Under the base plate of a vertical screw drive, this piece holds a pair of bearings up in their seat. The rings are 22 mm outside and stand 0.05 to 0.1 mm proud of the plate's underside; only the outer ring, whose flat face runs from 19 to 21.4 mm across, may be touched, since an 18 mm lock nut turns in the middle. The plate offers four M3 threads at 15.5 mm to the sides and 8 mm to front and rear of the axis, and a pulley 42 mm across turns 8.5 mm below the plate. The screw pushes down with 240 N, 480 at peak, in greasy room air, and 200 are wanted yearly.

The gap to the pulley decides the thickness. An M3 cap screw's head is 3 mm high, so a 4 mm plate with up to 0.1 mm of nip takes 7.1 of the 8.5 mm and leaves 1.4 to the turning pulley. Each screw carries 120 N at the peak, which is little for M3.

The central hole is 19.5 mm. The lock nut turns in it with 0.75 mm a side, and a ring of face 0.95 mm wide still bears on the outer race. The peak of 480 N adds about 8 MPa there.

The bearings stand proud, so the cap meets them first. Tightened with 1 N m, each M3 screw pulls with about 1.7 kN, and that bends the cap until its ends touch the plate. The screws sit about midway between the rings' edge and those ends, so roughly half of their 6.7 kN, some 3 kN, clamps the rings: ample against the peak of 480 N. A flat face is all this needs, with no spigot to fit.

I mill it from 6061-T6 as a 40 by 28 mm rectangle with R4 corners and four 3.4 mm holes.

CAD program (FreeCAD, mm):

```python
"""Bearing cap."""

import FreeCAD as App
import Part
from FreeCAD import Vector

CLEAR = {2: 2.4, 3: 3.4, 4: 4.5, 5: 5.5}
BEARING_CAP_W = 40
BEARING_CAP_D = 28
BEARING_CAP_T = 4
BEARING_SHOULDER_D = 19.5
BEARING_CAP_SCREWS = [(x, y) for x in (-15.5, 15.5) for y in (-8, 8)]


cap = Part.makeBox(
    BEARING_CAP_W,
    BEARING_CAP_D,
    BEARING_CAP_T,
    Vector(-BEARING_CAP_W / 2, -BEARING_CAP_D / 2, 0),
)
corners = [e for e in cap.Edges if e.BoundBox.ZLength > BEARING_CAP_T / 2]
cap = cap.makeFillet(4, corners)

holes = [Part.makeCylinder(BEARING_SHOULDER_D / 2, BEARING_CAP_T)]
for x, y in BEARING_CAP_SCREWS:
    holes.append(Part.makeCylinder(CLEAR[3] / 2, BEARING_CAP_T, Vector(x, y, 0)))

result = cap.cut(holes)
Part.show(result)
```
